- The thumb of a small robotic hand closes against this part, which also shields the thumb's air muscle from the thumb and from gripped objects.
- Datum: x across from the hand's middle, height above the deck.
- It sits on two posts, 5 mm in diameter with M2.5 threads, at (-12, 61) and (18, 61).
- The muscle runs along x behind it at height 48.5. Its ends are 12 across, and its axis is at least 7.5 behind the posts' faces.
- The thumb's rounded tip lands at (-11.5, 48.5) and presses with about 2 N.
- Cover the muscle at least from x = -18 to 26.
- Dry indoor use, many gentle contacts; ten a year.

This is a flat cover that doubles as a stop, so a plain sheet does the job: acetal 2 mm thick, laser-cut in one pass with its holes. The plastic is kind to the thumb's tip and to gripped objects.

It measures 52 x 23 mm, from x = -22 to 30 and from height 42 to 65. That covers the muscle's full 12 mm height and takes in both posts. The muscle's ends stay at least 1.5 mm behind it.

The thumb lands 12.5 mm below the line of the posts, so the sheet hangs from them as a short cantilever. Even if only a strip as wide as one post carried the 2 N, its stress would be 25 N mm / 3.3 mm³ = 8 MPa. The corners have a 4 mm radius, and the two 2.7 mm holes clear M2.5 screws.

The model, in build123d:

```python
"""Thumb pad."""

from build123d import *

M2 = 2
M25 = 2.5
M3 = 3
CLEAR = {M2: 2.2, M25: 2.7, M3: 3.2}
THUMB_PAD, THUMB_PAD_T, THUMB_PAD_R = (-22, 42, 30, 65), 2, 4  # covers the thumb's muscle and takes the thumb's grip: two corners
THUMB_PAD_POSTS = [(-12, 61), (18, 61)]

x0, y0, x1, y1 = THUMB_PAD
with BuildPart() as pad:
    with BuildSketch():
        with Locations((x0, y0)):
            RectangleRounded(x1 - x0, y1 - y0, THUMB_PAD_R, align=Align.MIN)
        with Locations(*THUMB_PAD_POSTS):
            Circle(CLEAR[M25] / 2, mode=Mode.SUBTRACT)
    extrude(amount=THUMB_PAD_T)

result = pad.part
```
